Three AAA cells in a toy are joined in series, and this piece links two neighbouring cells at one end of the bay. Each toy has two: 400,000 a year.

Measured from the bay's floor:
- The cell axes are 11.8 mm apart and 5.3 mm up.
- Beside each axis stand two moulded ribs, 4.2 mm apart and 6 mm high. They project 1.1 mm from the end wall. A reversed cell's flat end must rest on them and touch no metal.
- The floor is 1.3 mm thick. Under each axis it has a slot 2.5 x 0.6 mm against the end wall, opening into a recess 3 mm wide and 0.6 mm deep on the far side, which runs out under the 1.3 mm end wall.
- A coil spring, 4 mm across, is soldered on at one of the two cells and presses with 4 N.
- It must not stand higher than the 10.5 mm cells.
- Current: 0.45 A running, 1 A as the motor starts. Dry indoor air.

Current and force are small, so 0.5 mm DC01 steel does, backed by the bay's wall. It is blanked and folded, and nickel plated so that it solders and stays bright.

Two strips 4 mm wide slide between the ribs. Their faces lie 0.6 mm behind the ribs' ends, where a pip reaches and a flat cell end does not. The link between the strips cannot cross the ribs, so it runs above them: a bridge 2 mm high that starts 6.2 mm from the floor, on strips 8.2 mm high.

A 2.4 mm tang on each strip passes its slot and is folded over. The 1.3 mm tab then lies flush in the recess, and no screw or glue is needed. The two free corners are rounded by 1 mm.

The model, in build123d:

```python
"""Double contact. The bay's floor is at Y = 0 and up from it is -Y; the back lies against the end wall at Z = 0."""

import math
from build123d import *

def sin(angle):
    return math.sin(math.radians(angle))


def cos(angle):
    return math.cos(math.radians(angle))


def polar(at, reach, angle):
    return at[0] + reach * cos(angle), at[1] + reach * sin(angle)


CELL_PITCH = 11.8
BAY_WALL = 1.3
PLATE, PLATE_HIGH, PLATE_WIDE, PLATE_BRIDGE = 0.5, 8.2, 4, 2
TANG = 2.4
TANG_BEND = 0.2
TANG_TAB = 1.3


def polygon(points):
    return Face(Wire.make_polygon(points))


def oblong(xs, ys):
    return polygon([(xs[0], ys[0]), (xs[1], ys[0]), (xs[1], ys[1]), (xs[0], ys[1])])


def sector(radii, start, end):
    arcs = [[polar((0, 0), r, way) for way in (start, (start + end) / 2, end)] for r in radii[::-1]]
    return Face(Wire([*(Edge.make_three_point_arc(*a) for a in arcs), *(Edge.make_line(arcs[0][k], arcs[1][k]) for k in (0, 2))]))


folded = True
strips = [-CELL_PITCH / 2, CELL_PITCH / 2]
tab = TANG_TAB
folded = folded

top, outer, span = BAY_WALL, TANG_BEND + PLATE, strips[-1] - strips[0] + PLATE_WIDE
flat = top - outer + math.pi / 2 * (TANG_BEND + PLATE / 2) + tab - TANG_BEND
with BuildPart() as plate:
    with BuildSketch() as outline:
        with Locations([(x, 0) for x in strips]):
            Rectangle(PLATE_WIDE, PLATE_HIGH, align=(Align.CENTER, Align.MAX))
            Rectangle(TANG, top - outer if folded else flat, align=(Align.CENTER, Align.MIN))
        with Locations((0, -PLATE_HIGH)):
            Rectangle(span, PLATE_BRIDGE, align=(Align.CENTER, Align.MIN))
        fillet(outline.vertices().group_by(Axis.Y)[0], 1)
    extrude(amount=PLATE)
    for x in strips if folded else ():
        with BuildSketch(Plane.YZ.offset(x)):
            with Locations((top - outer, -TANG_BEND)):
                add(sector((TANG_BEND, outer), 0, 90))
            add(oblong((top - PLATE, top), (-tab, -TANG_BEND)))
        extrude(amount=TANG / 2, both=True)

result = plate.part
```
